- Senses air temperature in a heater's thermostat and opens the 230 V contact when warm.
- Datum: the axis of the setting spindle; x runs along the blade, the contact lying at negative x (mm).
- Root: lapped 6 under a 12 wide leaf spring, held by two 1.6 rivets at (-1, ±3.5).
- Moving contact: silver rivet, 2 mm shank, at (-54, -2). It closes downward.
- Magnet: 4 across, 2 thick, glued level with the blade at (-53, 3). A fixed steel screw below attracts it with about 0.9 N.
- It must move upward about 0.06 per kelvin at the contact.
- Current 2.1 A, with about 11 A for seconds at a cold start.
- Air -45 to +70 °C. The case ends at x -62.4.
- 20,000 a year.

Movement with temperature, without a supply or a board, is what bimetal strip does. It is blanked along the strip, with the active layer underneath so that warmth lifts the contact.

Thickness and length set the movement. With a deflection constant near 15 × 10⁻⁶ per kelvin, 50 mm of free length and 0.6 mm of thickness give 15 × 10⁻⁶ × 50² / 0.6 = 0.06 mm/K.

The blade is 12 mm wide at the rivets and narrows to about 8 mm. Beside the magnet's hole some 3 mm² of metal leads to the contact, and carries 2.1 A at 0.7 A/mm². At the tip an ear widens it again, to hold the magnet's 4.1 mm hole.

The magnet sits beside the contact, only 1 mm from it along the blade. The blade's curl therefore hardly changes the magnet's air gap, and the release point stays steady over the setting range. A slight upward bend at the root makes the blade pull up against the magnet, so that warmth can tear it free. The leaf spring has an upward bend of its own, which keeps it loaded against the spindle.

CAD program (OpenSCAD, mm):

```openscad
// Bimetal blade. Bent up at its root, it curls further as it warms, until it tears the magnet from the pole screw and snaps open. Drawn flat.

$fn = 96;

BLADE_T = 0.6;
BLADE_W = 12;
BLADE_TIP_W = 8;
BLADE_END = -57;
LAP = 6;
RIVET_D = 1.6;
RIVET_X = -1;
RIVET_Y = 3.5;
CONTACT_AT = [-54, -2];
MAGNET_AT = [-53, 3];
MAGNET_D = 4;
MAGNET_HOLE = 4.1;
RIVETS = [[RIVET_X, -RIVET_Y], [RIVET_X, RIVET_Y]];
CORNER_R = 0.5;  // of stamped pieces
EYE_D = 2;
eps = 0.01;


module holes(d, at) {
    for (p = at)
        translate([p[0], p[1], -eps])
            cylinder(d = d, h = BLADE_T + 2 * eps);
}


// Stamped sheet, with its inner and outer corners rounded.
module blank(outline, thickness) {
    linear_extrude(thickness)
        offset(r = CORNER_R)
            offset(r = -2 * CORNER_R)
                offset(delta = CORNER_R)
                    polygon(outline);
}


function blade_outline() =
    let (
        y = BLADE_W / 2,
        tip = BLADE_TIP_W / 2,
        heel = RIVET_X + LAP / 2,
        lap = RIVET_X - LAP / 2,
        ear = [[MAGNET_AT[0] + MAGNET_D, tip], [MAGNET_AT[0] + 1, y], [BLADE_END, y]]
    )
    concat([[heel, y], [lap, y]], ear, [[BLADE_END, -tip], [lap, -y], [heel, -y]]);


module blade() {
    difference() {
        blank(blade_outline(), BLADE_T);
        holes(RIVET_D + 0.1, RIVETS);
        holes(MAGNET_HOLE, [MAGNET_AT]);
        holes(EYE_D, [CONTACT_AT]);
    }
}

blade();
```
